A conductor is needed between a breaker's lower clamp and its trip coil. It carries 63 A continuously in a closed, warm shell. In mm, x is up from the pole's middle, y forward from the rail, z across from the middle plane.

- **Clamp:** centred on x = -34.5, a cage 9 long and 10 wide inside. The load bar's front face lies at y = 20.5 and is 8 wide; an M5 screw presses our piece on it from the front. The shell's end wall is at x = -39.5.
- **Partition:** x = -29.5 to -28.3, with a slot 8.1 wide from y = 20.45 to 22.45.
- **Coil lead:** round copper, 3.2 thick, comes rearward at x = -18.65, z = 5.6 and ends at y = 24.75. It is welded on.
- **In between:** the arc chute reaches forward to y = 24.6, the coil's winding begins at y = 26.4.

The shell leaves 7.7 either side. Quantity: 120,000 a year.

The clamp end has to lie flat on the load bar at y = 20.5, but the lead is met at 24.75, in front of the arc chute. The strip therefore steps forward by 4.25 mm just inside the partition, and runs on between chute and winding.

It is 8 mm wide like the bar, and 1.5 mm thick: 12 mm², or 5.3 A/mm² at 63 A. That thickness passes the 2 mm slot in the partition with room for the start of the bend. Inside radii are 1.5 mm, equal to the thickness.

At the coil end a fork stands out from one edge to z = 7.2, within the shell's 7.7. The lead stands in its 3.2 mm slot and is welded half way round.

Copper strip is pierced, formed and parted in a progressive die. The piece stays bare, because tin would foul the weld.

The part in CadQuery (millimetres):

```python
"""Lower strip."""

from math import atan2, tan
import cadquery as cq

BAR_W, BAR_T, BAR_D = 8, 2.5, 25.5  # tongues in all clamps; BAR_D is their rear face
RAIL_H = 7.5
POLE_BAR = BAR_D - RAIL_H
STRIP_T, STRIP_END = 1.5, 39.3
STRIP_Y = POLE_BAR + BAR_T + STRIP_T / 2
COIL_X = -18.65
COIL_R = 5.6
COIL_WIRE = 3.2
LEAD_Y = 25.5


def bent_strip(joggle, end, t=STRIP_T, r=STRIP_T, width=BAR_W):
    """A strip t thick, joggled from STRIP_Y to LEAD_Y with inside radius r."""
    bend = atan2(LEAD_Y - STRIP_Y, joggle[1] - joggle[0])
    mitre = t / 2 * tan(bend / 2)
    outer_1 = (joggle[0] + mitre, STRIP_Y - t / 2)
    inner_1 = (joggle[0] - mitre, STRIP_Y + t / 2)
    inner_2 = (joggle[1] + mitre, LEAD_Y - t / 2)
    outer_2 = (joggle[1] - mitre, LEAD_Y + t / 2)

    def corners(a, b):
        return cq.selectors.NearestToPointSelector((*a, 0)) + cq.selectors.NearestToPointSelector((*b, 0))

    return (
        cq.Workplane("XY", origin=(0, 0, -width / 2))
        .polyline([
            (-STRIP_END, STRIP_Y - t / 2),
            outer_1,
            inner_2,
            (end, LEAD_Y - t / 2),
            (end, LEAD_Y + t / 2),
            outer_2,
            inner_1,
            (-STRIP_END, STRIP_Y + t / 2),
        ])
        .close()
        .extrude(width)
        .edges(corners(inner_1, inner_2)).fillet(r)
        .edges(corners(outer_1, outer_2)).fillet(r + t)
    )


def lead_fork(body, x):
    """A fork on a strip's edge; the coil's lead stands in it and is welded half way round."""
    under = (x, LEAD_Y - STRIP_T / 2, 0)
    height = COIL_R + COIL_WIRE / 2
    fork = (
        cq.Workplane("XZ", origin=under)
        .center(0, height / 2)
        .rect(2 * COIL_WIRE, height)
        .extrude(-STRIP_T)
        .edges("|Y and >Z").fillet(0.5)
    )
    slot = (
        cq.Workplane("XZ", origin=under)
        .center(0, COIL_R + COIL_WIRE)
        .slot2D(3 * COIL_WIRE, COIL_WIRE, 90)
        .extrude(-STRIP_T)
    )
    return body.union(fork).cut(slot)


joggle = (-28, -25)
result = lead_fork(bent_strip(joggle, COIL_X + COIL_WIRE), COIL_X)
```
